- Turns a gripper's finger: a link pulls its inner end down, and its outer end carries the finger.
- Datum: the fixed axis; x toward the finger's pivot; angles anticlockwise.
- Fixed axis: 10 mm shaft, pressed in, in a body slot 9.7 mm wide with 9 mm of radius free round the axis. When open, the crank rests on a floor 4.75 mm below the x line.
- Finger pivot at x = 26.5: 4 mm pin in a fork 9.7 mm wide, with 5.5 mm bushes whose flanges are 0.75 mm thick.
- Pull link: 3 mm pin in a 4.5 mm bush, 22 mm out at 193 degrees, between plates 4.4 mm apart; 280 N.
- The finger's link stands at 84 degrees and needs a stop. Its stop face lies 1 mm clockwise of its centreline, from 6.5 mm beyond the pivot, and presses with 3 Nm.
- 800 a year.

Three pivots and a stop must keep their places, so I mill the crank in one piece. I take 7075-T6 for reserve against knocks on the finger that I cannot put a number to.

Hub and outer arm are 8 mm thick: with two 0.75 mm flanges that leaves 0.2 mm in the fork. The hub has 8.5 mm radius, which gives 3.5 mm of wall round the pressed shaft and 0.5 mm of clearance in the body. The outer arm is 9.5 mm wide, so its lower face meets the open stop just beyond the hub.

The inner arm is 4 mm thick to pass between the link plates. At the hub's edge it is about 8.2 mm wide; 280 N on a 13.5 mm lever bends it with 85 MPa.

For the finger's stop a nose, 4 mm thick, runs 9.5 mm along the link. It touches about 8 mm from the pivot, where 3 Nm becomes 375 N. That face sets the finger's angle, so it is held to ±0.02 mm.

The model, in CadQuery:

```python
"""Crank."""

import math
import cadquery as cq


def polar(start, length, angle, across=0):
    """The point that lies length from start at that angle, and across to the left of that line."""
    c, s = math.cos(math.radians(angle)), math.sin(math.radians(angle))
    return start[0] + length * c - across * s, start[1] + length * s + across * c


def heading(a, b):
    return math.degrees(math.atan2(b[1] - a[1], b[0] - a[0]))


def tangent(point, centre, radius, side):
    """Where a line from point touches a circle; side 1 lies anticlockwise of the point."""
    return polar(centre, radius, heading(centre, point) + side * math.degrees(math.acos(radius / math.dist(point, centre))))


ORIGIN = (0, 0)
E = (14.8, 133.3)  # a pivot on the body; points E to B and the angles up to ARM_ANGLE are in the gripper's axes, and less CRANK_ANGLE they are the crank's own
LOWER_L, LOWER_ANGLE = 34, 22.4
UPPER_L, UPPER_ANGLE = 28, 26
CARRIER_L, CARRIER_ANGLE = 23, -43.4
CRANK_L, CRANK_ANGLE = 26.5, -35
F = polar(E, LOWER_L, LOWER_ANGLE)
D = polar(F, UPPER_L, UPPER_ANGLE)
C = polar(D, CARRIER_L, CARRIER_ANGLE)
A = polar(E, CARRIER_L, CARRIER_ANGLE)
B = polar(A, CRANK_L, CRANK_ANGLE)
OUTER_ANGLE = heading(B, C)
ARM_L, ARM_ANGLE, ARM_W, ARM_ROOT, EYE_R = 22, 158, 4, 9, 3.5
LEAD_IN = 0.3
CORNER_R = 1.7  # inside corners, where the arms meet the hub and the nose meets the outer arm
BUSH_D = 5.5
ARM_BUSH_D = 4.5
TONGUE_W = 8
OUTER_R = 4.75
WEB_TOP = -1
HUB_R, NOSE_L, NOSE_T = 8.5, 9.5, 4  # the crank's hub, and its nose that stops the outer link
CRANK_SHAFT_D = 10


def corners(body, test):
    """The body's edges along y whose (x, z) passes the test."""
    return body.edges("|Y").filter(lambda e: test(e.Center().x, e.Center().z))


def pivot_hole(point, d, width):
    """A reamed hole through a tongue or fork of that width, with a lead-in on each side."""
    r, h = d / 2, width / 2
    return (
        cq.Workplane("XY", origin=(point[0], 0, point[1]))
        .polyline([(0, -h), (r + LEAD_IN, -h), (r, -h + LEAD_IN), (r, h - LEAD_IN), (r + LEAD_IN, h), (0, h)])
        .close()
        .revolve(360, (0, 0), (0, 1))
    )


end, link, arm = (CRANK_L, 0), OUTER_ANGLE - CRANK_ANGLE, ARM_ANGLE - CRANK_ANGLE
eye = polar(ORIGIN, ARM_L, arm)

nose = [polar(end, along, link, across) for along, across in ((0, WEB_TOP), (NOSE_L, WEB_TOP), (NOSE_L, WEB_TOP + NOSE_T), (0, WEB_TOP + NOSE_T))]
lever = (
    cq.Workplane("XZ")
    .pushPoints([(CRANK_L / 2, 0)])
    .slot2D(CRANK_L + 2 * OUTER_R, 2 * OUTER_R)
    .extrude(TONGUE_W / 2, both=True)
    .union(cq.Workplane("XZ").circle(HUB_R).extrude(TONGUE_W / 2, both=True))
    .union(cq.Workplane("XZ").polyline(nose).close().extrude(TONGUE_W / 2, both=True))
)
lever = corners(lever, lambda x, z: 0 < z < OUTER_R + 0.01 and CRANK_L - 4 < x < CRANK_L + 3 and abs(x - CRANK_L) > 0.01).fillet(CORNER_R)
lever = corners(lever, lambda x, z: abs(math.hypot(x, z) - HUB_R) < 0.01 and x > 0).fillet(CORNER_R)
lever = corners(lever, lambda x, z: math.dist((x, z), nose[2]) < 0.01).fillet(2)

left, right = polar(ORIGIN, 0, arm, ARM_ROOT / 2), polar(ORIGIN, 0, arm, -ARM_ROOT / 2)
inner_arm = (
    cq.Workplane("XZ")
    .moveTo(*right)
    .lineTo(*tangent(right, eye, EYE_R, 1))
    .threePointArc(polar(ORIGIN, ARM_L + EYE_R, arm), tangent(left, eye, EYE_R, -1))
    .lineTo(*left)
    .close()
    .extrude(ARM_W / 2, both=True)
    .union(cq.Workplane("XZ").circle(HUB_R).extrude(ARM_W / 2, both=True))
)
inner_arm = corners(inner_arm, lambda x, z: abs(math.hypot(x, z) - HUB_R) < 0.01 and x < 0).fillet(CORNER_R)

result = (
    lever.union(inner_arm)
    .cut(pivot_hole(ORIGIN, CRANK_SHAFT_D, TONGUE_W))
    .cut(pivot_hole(end, BUSH_D, TONGUE_W))
    .cut(pivot_hole(eye, ARM_BUSH_D, ARM_W))
)
```
